- Carries the bearing unit of a free-turning spindle inside a welded column.
- Datum: the spindle's axis and this part's front face.
- The bearing unit has a 225.5 mm body and a 296 mm flange that bears on the front face through a 3 mm insulating ring of the same diameter. The flange has eight M12 threads on a 264 mm circle, the first at 22.5° from horizontal.
- Each screw comes from behind, in an insulating tube of 15 mm outside diameter.
- The load is 22 kN downward, acting 21 to 27 mm behind the front face. The bearing swivels, so it passes on no moment and tolerates a small tilt of its seat.
- The column's side walls are 376 mm apart; a level rib lies 180 mm below the axis. Corner seams cross where rib and sides meet.
- No machining after welding.
- 30 a year.

Since the bearing swivels, this seat can be a plain plate welded into the column and never faced. It is laser cut from 25 mm mild steel and drilled first. At that thickness the load, 21 to 27 mm behind the front face, falls in the plate or at most 2 mm behind it, so it barely bends it.

The plate is 376 mm wide and 345 mm high. It stands on the rib, is welded to it and to both side walls, and ends 165 mm above the axis, 17 mm beyond the flange's edge. The lower corners are cut back by 16 mm to clear the crossing seams.

The centre hole is 226 mm, which gives the insulated body about 0.25 mm a side. The size error and taper of a laser cut through 25 mm can use that up, so this hole is cut 4 mm small and bored to size before the plate is welded in. The eight holes are 15.5 mm, so the 15 mm tubes slide in without being scraped, and the screws stay isolated from the column.

The part in OpenSCAD (millimetres):

```openscad
// Front bearing plate.

$fn = 192;
eps = 0.01;

AXIS_Z = 1040;
WALL = 12;  // column walls
RIB = 10;  // inner ribs
COLLAR_WALL = 5;
SLEEVE_D = 15;  // insulating sleeve of an M12 screw: outside of its tube
WELD_RELIEF = 8;
TAIL_W = 400;
TAIL_INSIDE = TAIL_W - 2 * WALL;
TAIL_RIB_ZS = [500, 850];
BEARING_PLATE_T = 25;
BEARING_PLATE_TOP = 165;
HOUSING_D = 216;
FRONT_LAND = HOUSING_D + 2 * COLLAR_WALL;
HOUSING_PATTERN_D = 264;
HOUSING_SCREW_COUNT = 8;
HOUSING_SCREW_D = SLEEVE_D + 0.5;

bottom = TAIL_RIB_ZS[1] + RIB - AXIS_Z;

module ring(diameter, count, start = 0) {
    for (k = [0 : count - 1])
        rotate([0, 0, start + k * 360 / count])
            translate([diameter / 2, 0, 0])
                children();
}

module plate() {
    x = TAIL_INSIDE / 2;
    c = 2 * WELD_RELIEF;
    polygon([
        [-x + c, bottom],
        [x - c, bottom],
        [x, bottom + c],
        [x, BEARING_PLATE_TOP],
        [-x, BEARING_PLATE_TOP],
        [-x, bottom + c]
    ]);
}

difference() {
    linear_extrude(height = BEARING_PLATE_T)
        plate();

    translate([0, 0, -eps])
        cylinder(d = FRONT_LAND, h = BEARING_PLATE_T + 2 * eps);

    ring(HOUSING_PATTERN_D, HOUSING_SCREW_COUNT, 22.5)
        translate([0, 0, -eps])
            cylinder(d = HOUSING_SCREW_D, h = BEARING_PLATE_T + 2 * eps);
}
```
